- Main deck of a small drawing robot, at mid-height 32.5 mm above the paper. Datum: middle of the axle line, x rearward, y right.
- Side plates, 3 mm, inner faces at y ±54.5. Slots: x -49 to -39.2, ±16 to ±24.4, and 31.95 to 40.05.
- Two motors against the sides at x = 0: cans 28 diameter x 19, ear holes 4.2 at x ±17.5.
- Front plate tabs 5.7 x 3 at x -41.2, y ±46.55. Back plate 78 x 3 at x 21.7, with a 62 x 15.4 battery holder behind it.
- 12 mm pen through the origin, tilting up to 9 degrees. Its 3 mm arm at x -18.3 dips through at y -39 to -19 and 37.6 to 51, and rocks on the deck at y -39. The arm's middle, y -15 to 12, and the pen's cradle with its screws, x -24.3 to -0.5 and 17.6 wide, also go down through the deck.
- Circuit board, 1.6 thick and 87.6 wide at deck height, against x -44.2, slots 14.2 wide at y ±30.7. On its rear a WiFi module, y -20.3 to -4.3, stands 3.1 proud at deck height.
- Servo ear 2.5 x 12 at x -5.35, y 29.4. The servo's lead, with a 7.6 x 2.5 plug, goes down through the deck at x 8.
- Hand loads to 30 N. Children assemble it without tools. 3,000 a year.

Everything meets this deck in one plane, so I cut it from 3 mm MDF by laser; one outline then sets every position.

- **Sides:** a hook at each front corner catches 1.8 mm ahead of its slot. The side then swings onto the tabs. Only the rear tab fits closely lengthwise, so it alone sets the side's position.
- **Motors:** each can lies in a 28.2 mm notch. Prongs of 2.6 x 3 mm measure 3.97 across the diagonal and pass the 4.2 mm ear holes.
- **Circuit board:** the outer 2 mm of each tongue is freed by slits as a beam about 19 mm long. Its barb must yield 0.6 mm, a strain of 1.5 x 2 x 0.6 / 19² = 0.5%, which MDF should stand.
- **Servo:** the ear's slot has two pairs of ribs, each 0.1 mm tight. They crush to fit, so the ear needs no screw.
- **Arm:** the left slot is 3.25 mm wide to guide it, and its outer end is the rocking edge. The right slot is 3.4 mm.

The model, in FreeCAD:

```python
"""Base. x and y run from the middle of the axle line; z = 0 is the underside, 31 mm above the paper."""

import FreeCAD as App
import Part
from FreeCAD import Vector

T = 3  # white-faced MDF
GRIP = 0.09  # fixed slots are this much tight
SLOT = T - GRIP
PLAY = 0.4  # running slots
GUIDE_FIT = 0.25  # the arm's left slot, beside its pivot, which takes the pen's twist
END_PLAY = 0.2  # along a tab
CAN_D, CAN_L = 28, 19
EAR_PITCH = 35
EAR_T = 0.8
INNER = 54.5  # centre to the inner face of a side
FRONT_X = -41.2  # middle of the front plate
ARM_X = -18.3  # middle of the pen arm
BACK_X = 21.7  # middle of the back plate
BASE_FRONT, BASE_REAR, BASE_NOSE = -44.2, 44.5, -52
HOOK_SLOT_X = (-49, -39.2)
HOOK_BACK, HOOK_TIP, HOOK_GAP, HOOK_OUT, HOOK_R = -41.3, -50.8, 3.8, 5.6, 3.5
TONGUE_Y, TONGUE_W, TONGUE_L = 30.7, 14, 3.8
FRONT_TAB_Y = (43.7, 49.4)
LATCH_W, LATCH_ROOT_X, LATCH_SLIT, LATCH_BARB, LATCH_LAND = 2, -27, 1, 0.7, 0.4  # the sprung outer edge of each tongue
WIFI_NOTCH = 3.6
PRONG_W = 2.6
MOTOR_TAB_X, REAR_TAB_X = (21.3, 24.2), (32, 40)
PEN_BAY_X, PEN_BAY_HALF = (-34.3, -24, -16, 10), (10.6, 15.6, 13.8)
SIGHT = 1  # notches that mark the axle and the centre line
ARM_LEFT_SLOT, ARM_RIGHT_SLOT = (18.6, 39), (37.3, 51.3)
SERVO_HOLE_X, SERVO_HOLE_D = 8, 9
EAR_RIB_R, EAR_RIB_PITCH, EAR_RIB_BITE = 2, 4, 0.1  # ribs in the slot for the servo's ear, each this much tight
BAY_W, BAY_REAR, BAY_R = 65, 39.8, 6
BACK_HALF = 39
SERVO_W = 12
SERVO_EAR_AT = 15.9
SERVO_EAR_T = 2.5
SERVO_X, SERVO_Y = 11.8, INNER - CAN_L - 0.1 - SERVO_W / 2
PCB_T = 1.6
PCB_REAR = BASE_FRONT  # it seats on the base's edge
PCB_X = PCB_REAR - PCB_T
PCB_HALF = 43.8


def span(x0, x1, y0, y1):
    """A block between two x and two y, as thick as the base."""
    return Part.makeBox(abs(x1 - x0), abs(y1 - y0), T, Vector(min(x0, x1), min(y0, y1), 0))


def prism(*points):
    """A polygon, as thick as the base."""
    outline = [Vector(x, y, 0) for x, y in points]
    return Part.Face(Part.makePolygon(outline + outline[:1])).extrude(Vector(0, 0, T))


def rounded(solid, radius, *points):
    """The solid with its upright edges at these points filleted."""
    middles = [Vector(x, y, T / 2) for x, y in points]
    edges = [e for e in solid.Edges if any(e.CenterOfMass.distanceToPoint(m) < 0.01 for m in middles)]
    return solid.makeFillet(radius, edges)


notch_x, notch_y = CAN_D / 2 + 0.1, INNER - CAN_L - 0.1
hook_front = HOOK_SLOT_X[0] + END_PLAY / 2
ear_x, ear_half = SERVO_X - SERVO_EAR_AT - SERVO_EAR_T / 2, (SERVO_EAR_T + END_PLAY) / 2
tongue_tip, tongue_in, tongue_out = BASE_FRONT - TONGUE_L, TONGUE_Y - TONGUE_W / 2, TONGUE_Y + TONGUE_W / 2
catch, latch_in = PCB_X - END_PLAY / 2, tongue_out - LATCH_W

half = span(BASE_FRONT, BASE_REAR, 0, INNER)
nose = span(BASE_NOSE, BASE_FRONT, PCB_HALF + PLAY, INNER)

# Tongue for the main board; two slits free its outer edge, whose barb snaps over the board
tongue = prism((BASE_FRONT, tongue_in), (BASE_FRONT, tongue_out), (catch, tongue_out), (catch, tongue_out + LATCH_BARB),
               (catch - LATCH_LAND, tongue_out + LATCH_BARB), (tongue_tip, tongue_out - END_PLAY), (tongue_tip, tongue_in))
tongue = rounded(tongue, 1.2, (tongue_tip, tongue_in))
slits = [
    span(tongue_tip, LATCH_ROOT_X, latch_in - LATCH_SLIT, latch_in),
    span(BASE_FRONT, LATCH_ROOT_X, tongue_out, tongue_out + LATCH_SLIT),
]
half = half.fuse([nose, tongue]).removeSplitter().cut(slits)

# Front hook
hook = rounded(span(hook_front, HOOK_BACK, INNER, INNER + HOOK_OUT), HOOK_R, (HOOK_BACK, INNER + HOOK_OUT))
hook_end = rounded(span(HOOK_TIP, hook_front, INNER + HOOK_GAP, INNER + HOOK_OUT), 0.8, (HOOK_TIP, INNER + HOOK_OUT))
half = half.fuse([hook, hook_end]).removeSplitter()

# Seat of the stepper: notch for the can, relief for the ears, prongs through them
half = half.cut(span(-MOTOR_TAB_X[0], MOTOR_TAB_X[0], INNER - EAR_T, INNER))
half = half.cut(span(-notch_x, notch_x, notch_y, INNER))
tabs = [span(*REAR_TAB_X, INNER, INNER + T)]
for s in (-1, 1):
    tabs.append(span(s * (EAR_PITCH - PRONG_W) / 2, s * (EAR_PITCH + PRONG_W) / 2, INNER - EAR_T, INNER + T))
    tabs.append(span(s * MOTOR_TAB_X[0], s * MOTOR_TAB_X[1], INNER, INNER + T))
half = half.fuse(tabs).removeSplitter()
half = half.cut(span(FRONT_X - SLOT / 2, FRONT_X + SLOT / 2, FRONT_TAB_Y[0] - END_PLAY / 2, FRONT_TAB_Y[1] + END_PLAY / 2))
base = half.fuse(half.mirror(Vector(0, 0, 0), Vector(0, 1, 0))).removeSplitter()

# Room for the WiFi module
base = base.cut(span(BASE_FRONT, BASE_FRONT + WIFI_NOTCH, -tongue_in, 0))

# Opening for the pen and its cradle
(x0, x1, x2, x3), (y0, y1, y2) = PEN_BAY_X, PEN_BAY_HALF
sides = Part.makePolygon([Vector(x, y, 0) for x, y in (
    (0, y2), (x2, y1), (x1, y1), (x1, y0), (x0, y0), (x0, -y0), (x1, -y0), (x1, -y1), (x2, -y1), (0, -y2))])
arc = Part.Arc(Vector(0, -y2, 0), Vector(x3, 0, 0), Vector(0, y2, 0)).toShape()
base = base.cut(Part.Face(Part.Wire(sides.Edges + [arc])).extrude(Vector(0, 0, T)))
for x, y in ((0, y2), (0, -y2), (x3, 0)):
    base = base.cut(prism((x + SIGHT, y), (x, y + SIGHT), (x - SIGHT, y), (x, y - SIGHT)))

# Battery bay and the back plate's slot
base = base.cut(span(BACK_X - SLOT / 2, BACK_X + SLOT / 2, -BACK_HALF - END_PLAY / 2, BACK_HALF + END_PLAY / 2))
bay = span(BACK_X, BAY_REAR, -BAY_W / 2, BAY_W / 2)
base = base.cut(rounded(bay, BAY_R, (BAY_REAR, BAY_W / 2), (BAY_REAR, -BAY_W / 2)))

# Slots for the arm's tongue and leg
base = base.cut(span(ARM_X - (T + GUIDE_FIT) / 2, ARM_X + (T + GUIDE_FIT) / 2, -ARM_LEFT_SLOT[0], -ARM_LEFT_SLOT[1]))
base = base.cut(span(ARM_X - (T + PLAY) / 2, ARM_X + (T + PLAY) / 2, *ARM_RIGHT_SLOT))

# Slot for the SG90's ear, with two pairs of ribs that crush on it; hole for its lead
ear_slot = span(ear_x - ear_half, ear_x + ear_half, SERVO_Y - SERVO_W / 2, notch_y)
rib_x = SERVO_EAR_T / 2 + EAR_RIB_R - EAR_RIB_BITE
for x in (ear_x - rib_x, ear_x + rib_x):
    for y in (SERVO_Y - EAR_RIB_PITCH, SERVO_Y + EAR_RIB_PITCH):
        ear_slot = ear_slot.cut(Part.makeCylinder(EAR_RIB_R, T, Vector(x, y, 0)))
base = base.cut(ear_slot)
base = base.cut(Part.makeCylinder(SERVO_HOLE_D / 2, T, Vector(SERVO_HOLE_X, SERVO_Y, 0)))

result = base.removeSplitter()
Part.show(result)
```
